Four identical reduction gears per toy truck, or 800,000 a year, each cut the speed 2.2 times on greased steel pins of 1 mm. Two stand in series on each side, 4.8 mm apart and stepped 1.7 in height. The upper one, at about 11,000 rpm, is driven by a 14-tooth unshifted gear of module 0.3 at 5.325; the lower one's small teeth drive a 22-tooth wheel, shifted by −0.25, at 4.8, whose underside lies 1.7 below that of the lower gear's own wheel. Seat and cover leave 3.45 mm of height for each gear, and the teeth carry up to 0.2 N.

A centre distance of 4.8 at module 0.3 makes 32 teeth, and a ratio of 2.2 splits them into 10 and 22. Ten teeth would be badly undercut, so the pinion is shifted by +0.25 and the wheel by −0.25, which keeps the distance.

The wheel's face is 1.1, so wheels stepped by 1.7 pass each other with 0.6 between them. The pinion is 2.1 long and covers the next wheel's face with 0.4 to spare below and 0.6 above, which is more than the gears float. At 3.2 overall the gear floats 0.25 between seat and cover.

I mould it in acetal, which slides well on steel and holds its size. The bore is 1.05. The teeth are long, 1.15 modules, so they stay in mesh when load takes up the bores' play; only the pinion's tips are cut back by 0.2 modules, as they would otherwise run to a point.

The gate has to lie on the top face, which runs under the cover. A well 0.5 deep keeps its stub below that face.

The model, in FreeCAD:

```python
"""Compound gear. Its origin is the wheel's underside."""

from math import acos, cos, pi, radians, sin, tan

import FreeCAD as App
import Part
from FreeCAD import Vector

GATE_WELL_D, GATE_WELL_H, GATE_WELL_DRAFT = 1.4, 0.5, 10  # a gate on a face that runs lies in a well, so its vestige stays below that face
GATE_R = {"gear": 1.5, "idler gear": 0.95, "worm wheel": 1.2, "sprocket": 2.3, "idler wheel": 2.7}  # from the axis
MODULE = 0.3
PINION_Z = 10
WHEEL_Z = 22
SHIFT = 0.25
BACKLASH = 0.08
ADDENDUM = 1.15  # modules; long teeth stay in mesh when the load takes up the bores' play
FACE = 1.1
CLUSTER_FACE = 2.1
PIN_BORE = 1.05


def teeth(z, count, module=MODULE, shift=0.0, addendum=ADDENDUM):
    """Involute teeth of 20 degrees, one of them on +x."""
    pitch, angle = module * count / 2, radians(20)
    base, root, tip = pitch * cos(angle), pitch - module * (addendum + 0.25 - shift), pitch + module * (addendum + shift - 0.8 * max(shift, 0))
    involute = lambda r: tan(acos(min(base / r, 1))) - acos(min(base / r, 1))
    half = lambda r: (module * (pi / 2 + 2 * shift * tan(angle)) - BACKLASH / 2) / (2 * pitch) + involute(pitch) - involute(r)
    start = max(base, root)

    def at(r, way, n):
        a = 2 * pi * n / count + way * half(r)
        return Vector(r * cos(a), r * sin(a), z)

    edges = []
    for k in range(count):
        if start > root:
            edges.append(Part.LineSegment(at(root, -1, k), at(start, -1, k)).toShape())
        edges.append(Part.Arc(at(start, -1, k), at((start + tip) / 2, -1, k), at(tip, -1, k)).toShape())
        edges.append(Part.LineSegment(at(tip, -1, k), at(tip, 1, k)).toShape())
        edges.append(Part.Arc(at(tip, 1, k), at((start + tip) / 2, 1, k), at(start, 1, k)).toShape())
        if start > root:
            edges.append(Part.LineSegment(at(start, 1, k), at(root, 1, k)).toShape())
        edges.append(Part.LineSegment(at(root, 1, k), at(root, -1, k + 1)).toShape())
    return Part.Face(Part.Wire(edges))


def gate_well(r, z, way, d=GATE_WELL_D):
    """The well for a pin gate, at r on +x, in the face at z that looks up (way 1) or down (-1)."""
    floor_r = d / 2 - GATE_WELL_H * tan(radians(GATE_WELL_DRAFT))
    return Part.makeCone(d / 2, floor_r, GATE_WELL_H, Vector(r, 0, z), Vector(0, 0, -way))


wheel = teeth(0, WHEEL_Z, shift=-SHIFT).extrude(Vector(0, 0, FACE))
pinion = teeth(-CLUSTER_FACE, PINION_Z, shift=SHIFT).extrude(Vector(0, 0, CLUSTER_FACE))
bore = Part.makeCylinder(PIN_BORE / 2, CLUSTER_FACE + FACE + 2, Vector(0, 0, -CLUSTER_FACE - 1))

gear = wheel.fuse(pinion).removeSplitter()
gear = gear.cut(bore)
gear = gear.cut(gate_well(GATE_R["gear"], FACE, 1))

result = gear.removeSplitter()
Part.show(result)
```
